This part holds the free end of a sprocket shaft that turns at 26 rpm and pulls upward on it with up to 2 kN, through a 20 × 42 × 12 mm ball bearing that lies 25 to 37 mm from the chain's plane, between a 40 mm hub ending at 21 mm, whose 26 mm nose runs on to the inner ring, and a pulley starting at 39 mm. The shaft runs 66 mm above a base plate, which offers M5 screws 55.6 mm behind and 26.4 mm ahead of the axis and 4 mm dowels 37.6 mm behind and 8.4 mm ahead, all 29 mm from the chain's plane; the housing's covers lie 75.6 mm behind and 46.4 mm ahead, its roof 130 mm up, and the front cover takes M4 screws 22 and 107 mm up, also 29 mm from the chain's plane. It stays dry inside the housing, and 100 are made a year.

What matters is that the bearing lines up with the rest of the shaft. The bore is therefore machined first, and the foot is milled and its dowel holes reamed from it.

A 12 mm plate of 6061-T6 is stiff enough and quick to machine: 2 kN on a 42 × 10 mm seat is only 5 MPa. At 122 × 127 mm it fills the space between the covers and stays 3 mm under the roof.

The seat is 41.98 mm for a press fit and 10 mm deep. A 2 mm lip stops the bearing, and its 36 mm opening clears the inner ring. The pull is upward, so it loads the rear foot screw with about 0.6 kN and the front one with 1.4 kN; their M5 threads are 13 mm deep to suit aluminium. Two M4 threads in the front edge hold the cover.

CAD program (CadQuery, mm):

```python
"""Bearing wall. x runs forward and y up, with the foot on y = 118 and the shaft's axis at (-118.4, 184); z runs from the pulley's side toward the chain."""

import math
import cadquery as cq

PITCH = {3: 0.5, 4: 0.7, 5: 0.8, 6: 1, 8: 1.25, 10: 1.5, 12: 1.75, 14: 2}  # ISO 261 coarse
TIGHT = 0.02
BEARINGS = {6001: (12, 28, 8), 6003: (17, 35, 10), 6004: (20, 42, 12), 6005: (25, 47, 12), 6006: (30, 55, 13), 6202: (15, 35, 11)}
CHAIN = 15.875
PITCH_R = {teeth: CHAIN / 2 / math.sin(math.pi / teeth) for teeth in (18, 23, 27)}
CHAIN_X = -60
BASE_TOP = 118
EL_REAR = -196
EL_FRONT = -70
EL_SHELF = 250
EL_T = 2
LIFT_TEETH = 23
LIFT_Z = 184
MESH_PLAY = 0.15
LIFT_X = CHAIN_X - PITCH_R[LIFT_TEETH] - MESH_PLAY
WALL_T = 12
EL_DOWEL_XS = (-156, -110)
SEAT_LIP = 2
EL_SCREW_XS = (-174, -92)
EL_FRONT_ZS = (140, 225)


def bore(body, face, d, depth, points):
    """Blind holes at points on a face, whose normal points out of the body."""
    return body.copyWorkplane(face).pushPoints(points).circle(d / 2).cutBlind(-depth)


def tapped(body, face, d, depth, points):
    """Blind threads, with the core hole drilled on for the tap."""
    body = bore(body, face, d, depth, points)
    return bore(body, face, round(d - PITCH[d], 1), depth + 2 * PITCH[d], points)


EL_X0, EL_X1 = EL_REAR + EL_T, EL_FRONT - EL_T
GEAR_AT = (LIFT_X, LIFT_Z)


def wall_foot(body, t):
    """Two screws hold a wall's milled foot on the base, and two dowels put its bore on the shaft line."""
    foot = cq.Workplane("XZ", origin=(0, BASE_TOP, t / 2))
    body = tapped(body, foot, 5, 13, [(x, 0) for x in EL_SCREW_XS])
    for d, depth in ((4, 9), (3.8, 10)):
        body = bore(body, foot, d, depth, [(x, 0) for x in EL_DOWEL_XS])
    return body


def bored_seat(d, depth, centre):
    """A bored seat or register with its lead-in, from the face at z = 0."""
    return (
        cq.Workplane("XZ", origin=(*centre, 0))
        .polyline([(0, 0), (d / 2 + 0.5, 0), (d / 2, 0.5), (d / 2, depth), (0, depth)])
        .close()
        .revolve(360, (0, 0), (0, 1))
    )


def elevator_wall():
    wall = cq.Workplane("XY", origin=(EL_X0, BASE_TOP, 0)).box(
        EL_X1 - EL_X0, EL_SHELF - EL_T - 3 - BASE_TOP, WALL_T, centered=False
    )
    wall = wall_foot(wall, WALL_T)
    front = cq.Workplane("YZ", origin=(EL_X1, 0, WALL_T / 2))
    return tapped(wall, front, 4, 9, [(z, 0) for z in EL_FRONT_ZS])


result = (
    elevator_wall()
    .cut(cq.Workplane("XY").center(*GEAR_AT).circle(36 / 2).extrude(WALL_T))
    .cut(bored_seat(BEARINGS[6004][1] - TIGHT, WALL_T - SEAT_LIP, GEAR_AT))
)
```
